A robot's lift screw turns at up to 3,360 rpm and needs steadying at its upper end. Its lower end is held lengthwise, 560 mm further down, and the screw may run 40 K warmer than the frame. So the upper bearing must be free to move up.

The bearing, 12 × 28 × 8 mm, sits on the screw's end. Take its lower face as z 0 and the screw axis as x 0, y 0. An aluminium column stands beside it with a flat face at y 32 and clearance holes for M6 screws at x 0 and 19, z 10. The column's web is behind, at x −27, with an 18 mm inside corner.

The lift carriage rises to z −4 below the part, and past it in front of x 51. The side load is under 100 N. Build rate: 400 a year.

The screw grows by 11.5 × 10⁻⁶ × 560 × 40 = 0.26 mm, so the bearing gets room to slide. Its 28 mm H7 seat opens downward and is 9 mm deep for an 8 mm ring, which leaves 1 mm. Above it, a 23 mm hole clears the screw's end.

The part is milled from 6061-T6. Its lower face is level with the bearing's, so the carriage stays 4 mm away.

A height of 20 mm puts the two M6 threads at mid-height, with 10 mm of thread each. The front face is at x 27, 5 mm beyond the outer thread and well clear of the passing carriage. The back is at x −26, with corners rounded 19 mm to sit inside the column's.

The model, in build123d:

```python
"""Top block, drawn in the robot arm's frame: the screw axis is at x 420, y 0, and the bearing's lower face at z 1140."""

import math
from collections import namedtuple
from types import SimpleNamespace as Sizes
from build123d import *

def tan(degrees):
    return math.tan(math.radians(degrees))


STROKE = 400
OVERTRAVEL = 4                  # the lift has this much room past each end of its stroke before it meets a buffer
SCREW_X = 420
SCREW_BLOCK = Sizes(x0=394, x1=474, w=64, r=19, z=552, top=604, foot_x=426, foot_l=100, foot_w=124, foot_t=10, foot_y=50, foot_pitch=84, bearings=556)
SCREW_CAP = Sizes(x1=447, w=62, r=18, t=8, bore=22, relief=(29, 3), screw=(17, 23), gap=0.5)      # the gap under its flange lets it bear on the outer rings
SCREW_CAP_Z = SCREW_BLOCK.top + SCREW_CAP.gap
BUFFER = Sizes(d=45, bore=24, l=50, seat=45.2, sunk=2.5, ring=6)
CARRIAGE_Z = SCREW_CAP_Z + SCREW_CAP.t + BUFFER.l - BUFFER.sunk + OVERTRAVEL + STROKE
CARRIAGE = Sizes(t=52, w=60, tail=397, neck=(514, 522), rod_depth=40, floor=4.5, floor_hole=23, pocket=44, wing_w=42, wing_t=20, wing_end=7)
CARRIAGE_TOP = CARRIAGE_Z + CARRIAGE.t
TOP_BLOCK = Sizes(z=CARRIAGE_TOP + 24, t=20, x1=447, float=1)             # its bearing floats, so that the screw can grow; it is tightened with the carriage at the top
COLUMN_Y = SCREW_BLOCK.w / 2                                              # its milled land, which carries both bearing blocks
BEARINGS = {"7202": (15, 35, 11), "6001": (12, 28, 8), "7005": (25, 47, 12), "60/32": (32, 58, 13)}


def level(z):
    return Plane.XY.offset(z)


def outline(points, plane=Plane.XY):
    """A polygon; a third number rounds that corner."""
    with BuildSketch() as sketch:
        with BuildLine():
            Polyline(*[p[:2] for p in points], close=True)
        make_face()
        for x, y, *radius in points:
            if radius:
                fillet(sketch.vertices().sort_by_distance((x, y, 0))[0], radius[0])
    return plane * sketch.sketch


def turned(profile, at=(0, 0), mode=Mode.ADD):
    """A (radius, height) profile revolved about the upright through at."""
    revolve(outline(profile, Plane((*at, 0), x_dir=(1, 0, 0), z_dir=(0, -1, 0))), Axis((*at, 0), (0, 0, 1)), mode=mode)


UP, DOWN = (0, 0, 1), (0, 0, -1)
COARSE = {3: 0.5, 4: 0.7, 5: 0.8, 6: 1, 8: 1.25, 10: 1.5, 16: 2}
LEAD_IN = 0.5
Holes = namedtuple("Holes", "kind d depth at way pitch")


def holes(kind, d, depth, points, z=None, way=DOWN, pitch=None):
    """Holes whose mouths lie at the points (at height z), cut along way."""
    return Holes(kind, d, depth, [tuple(p) if z is None else (*p, z) for p in points], way, pitch or COARSE.get(d))


def span(kind, d, z0, z1, at=(0, 0)):
    return holes(kind, d, abs(z1 - z0), [at], z0, UP if z1 > z0 else DOWN)


def tap_drill(h):
    return round(h.d - h.pitch + 0.001, 1)


def cut_holes(*groups):
    for h in groups:
        r, lead = h.d / 2, [(h.d / 2 + LEAD_IN, 0), (h.d / 2, LEAD_IN)]
        if h.kind == "tap":
            core, end = tap_drill(h) / 2, h.depth + 2.5 * h.pitch
            side = [(r, 0), (r, h.depth), (core, h.depth), (core, end), (0, end + core * tan(20))]
        elif h.kind == "ream":
            side = [(r, 0), (r, h.depth), (r - 0.1, h.depth), (r - 0.1, h.depth + 1), (0, h.depth + 1 + (r - 0.1) * tan(20))]
        elif h.kind == "blind":
            side = [(r, 0), (r, h.depth), (0, h.depth + r * tan(20))]
        else:
            side = [*(lead if h.kind == "seat" else [(r, 0)]), (r, h.depth), (0, h.depth)]
        with BuildPart(mode=Mode.PRIVATE) as tool:
            turned([(0, 0), *side])
        add([Plane(p, z_dir=h.way).location * tool.part for p in h.at], mode=Mode.SUBTRACT)


def block_plan(front):
    """Rounded behind, where the column wraps it."""
    b = SCREW_BLOCK
    return outline([(b.x0, -COLUMN_Y, b.r), (front, -COLUMN_Y, 3), (front, COLUMN_Y, 3), (b.x0, COLUMN_Y, b.r)])


def on_land(points, y=COLUMN_Y):
    return [(x, y, z) for x, z in points]


COLUMN_HIGH = [(x, TOP_BLOCK.z + TOP_BLOCK.t / 2) for x in (420, 439)]
TOP_BEARING_BLOCK = dict(bearing=span("seat", BEARINGS["6001"][1], TOP_BLOCK.z, TOP_BLOCK.z + BEARINGS["6001"][2] + TOP_BLOCK.float, (SCREW_X, 0)),
                         lip=holes("drill", 23, TOP_BLOCK.t, [(SCREW_X, 0)], TOP_BLOCK.z, UP), column=holes("tap", 6, 10, on_land(COLUMN_HIGH), way=(0, -1, 0)))

with BuildPart() as seat:
    extrude(level(TOP_BLOCK.z) * block_plan(TOP_BLOCK.x1), TOP_BLOCK.t, dir=UP)
    cut_holes(*TOP_BEARING_BLOCK.values())

result = seat.part
```
